The top piece of an upright detector column has three jobs: it holds the lead screw's upper bearing, stops the slide and carries the home switch. Datum: x from the column's middle, y backward from its front face, z from its top.

- The column is 28 wide and 30 deep. Its top has M4 threads at x ±4.5, y 25, and 2.5 mm dowels standing 3 mm proud at x ±11.25, y 15.
- Screw axis at x 0, y 11. Bearing 6 x 13 x 5 with a 15 x 1 flange, flange down; the shaft must be free to grow upward.
- The slide is 40 wide and wraps the column's sides back to y 8.7. It can push up with 27 N.
- The slide's vane stands at x -21.5 to -20. The switch is 9 mm thick with a 5 mm slot in its middle, and its M2.5 holes come at y 7.5 and 15.5.
- A cable strip rises on the right, x 14 to 26, y 14 to 30.

Water, 0.35 T, 40 a year.

The slide's sides lie outside the column, so a head as wide as the column would barely stop it. This one runs from x -17 to 29 and overlaps the slide's sides by 3 mm on the left and 6 mm on the right. On the right it also covers the cable strip.

The left face at x -17 puts the middle of the switch's slot at x -21.5, so the vane passes through it. Two M2.5 threads hold the switch there.

The bearing's seat is 7 mm deep for a 5 mm bearing, which leaves 2 mm free above the shaft's end. A 1 mm recess takes the flange. Dowel holes from below place the head, and two M4 screws with sunk heads hold it.

The head is 14 mm high, milled from aluminium 6061-T6 and anodised.

The model, in CadQuery:

```python
"""Column head. The solid's x and z are the brief's, but its y 0 lies 38 mm behind the column's front face: the brief's y 11 is -27 here."""

import cadquery as cq

PITCH = {2: 0.4, 2.5: 0.45, 3: 0.5, 4: 0.7, 5: 0.8, 6: 1, 6.35: 1.27, 8: 1, 16: 1}
CLEAR = {2: 2.4, 2.5: 2.9, 3: 3.4, 4: 4.5, 5: 5.5}
HEAD_ROOM = {2.5: 5, 3: 6.5, 4: 8, 5: 10}
LEAD_IN = 0.4
FIT = 0.02
BEARING, BEARING_FLANGE = (6, 13, 5), (15, 1)  # F686
BEARING_SEAT = BEARING[1] - FIT / 2  # K7
SWITCH_HOLES = (14, 22)
COLUMN_Z = (47, 329)
Z_SCREW_Y = -27
COLUMN_ENDS, END_DOWELS, END_DOWEL, END_DOWEL_OUT = [(-4.5, -13), (4.5, -13)], [(-11.25, -23), (11.25, -23)], (2.5, 10), 3
HEAD_X, HEAD_Y, HEAD_H = (-17, 29), (-39, -5), 14
Z_SWITCH = (HEAD_X[0], -44.5, COLUMN_Z[1] + HEAD_H / 2)


def tapped(holes, size, screw_depth):
    """A blind thread, with room for the tap under the screw's tip."""
    run_out = 1.6 * PITCH[size]
    thread = holes.circle(size / 2).extrude(screw_depth + run_out, combine=False)
    core = holes.circle((size - PITCH[size]) / 2).extrude(screw_depth + 2 * run_out, combine=False)
    return thread.union(core)


Z_SWITCH_HOLES = [(Z_SWITCH[1] + y, Z_SWITCH[2] - COLUMN_Z[1]) for y in SWITCH_HOLES]

seat_r = BEARING_SEAT / 2
flange_r = (BEARING_FLANGE[0] + 0.5) / 2
flange_h = BEARING_FLANGE[1]
bearing_room = (
    cq.Workplane("XZ", origin=(0, Z_SCREW_Y, 0))
    .polyline([
        (0, 0),
        (flange_r, 0),
        (flange_r, flange_h),
        (seat_r + LEAD_IN, flange_h),
        (seat_r, flange_h + LEAD_IN),
        (seat_r, BEARING[2] + 2),
        (0, BEARING[2] + 2),
    ])
    .close()
    .revolve(360, (0, 0), (0, 1))
)

head = (
    cq.Workplane("XY", origin=(HEAD_X[0], HEAD_Y[0], 0))
    .box(HEAD_X[1] - HEAD_X[0], HEAD_Y[1] - HEAD_Y[0], HEAD_H, centered=False)
    .cut(bearing_room)
    .faces(">Z")
    .workplane(origin=(0, 0, 0))
    .pushPoints(COLUMN_ENDS)
    .cboreHole(CLEAR[4], HEAD_ROOM[4], 5)
)

dowel_holes = (
    cq.Workplane("XY")
    .pushPoints(END_DOWELS)
    .circle((END_DOWEL[0] + FIT) / 2)
    .extrude(END_DOWEL_OUT + 1)
)
head = (
    head.cut(dowel_holes)
    .faces("<Z")
    .edges(cq.selectors.RadiusNthSelector(0))
    .chamfer(LEAD_IN)
)

switch_holes = cq.Workplane("YZ", origin=(HEAD_X[0], 0, 0)).pushPoints(Z_SWITCH_HOLES)
head = head.cut(tapped(switch_holes, 2.5, 4))

result = head
```
